- Carries the aft bearing of a small motor in a vehicle's tail cone, and backs the motor's stator.
- Datum: a shoulder in the cone, facing forward. The bore ahead of it is 60.05; behind it, 44.
- Bearing: 10 x 22 x 6, its aft face level with the shoulder. The shaft beside it is 13.5 thick at most.
- Stator: 60 outside, its iron starting 16 ahead of the shoulder. Its windings, 56.4 across, reach 4.5 back from the iron.
- A turning hub, 20 across, ends 3.5 behind the shoulder.
- Four screws press stator and plate on to the shoulder with about 4 kN.
- Dry; 2,500 rpm.
- 12 a year.

This piece is a spacer and a bearing seat in one, so a shallow cup does both. It is turned from 6061, which puts the bearing's bore and the outside on one axis.

The disc is 6 thick, as wide as the bearing, and rests on the shoulder. A lip with a 19 mm hole stops the bearing's outer ring. The lip stands on a boss 28 across that reaches 2 mm back through the cone's smaller bore, and stays 1.5 clear of the turning hub.

A rim runs 16 mm forward to the stator's iron. The windings allow it little room: its inside is 57, which leaves 0.3 round them, and its wall is 1.5. Under 4 kN it bears 4000 / 276 = 15 MPa. The disc's front face stays 5.5 behind the windings. Chamfers lead in the bearing and the plate itself.

CAD program (CadQuery, mm):

```python
"""Bearing plate."""

import cadquery as cq

BEARING_D = 22
BEARING_W = 6
LIP_D = 19
DRY_BEARINGS = (178, 216)
RIM_BORE = 57
STATOR_X = 194
STATOR_D = 60

r, rim = STATOR_D / 2, STATOR_X - DRY_BEARINGS[0]
plate = (
    cq.Workplane("XY")
    .polyline([
        (-2, LIP_D / 2),
        (-2, BEARING_D / 2 + 3),
        (0, BEARING_D / 2 + 3),
        (0, r - 0.5),
        (0.5, r),
        (rim, r),
        (rim, RIM_BORE / 2),
        (BEARING_W, RIM_BORE / 2),
        (BEARING_W, BEARING_D / 2 + 0.4),
        (BEARING_W - 0.4, BEARING_D / 2),
        (0, BEARING_D / 2),
        (0, LIP_D / 2),
    ])
    .close()
    .revolve(360, (0, 0, 0), (1, 0, 0))
)

result = plate
```
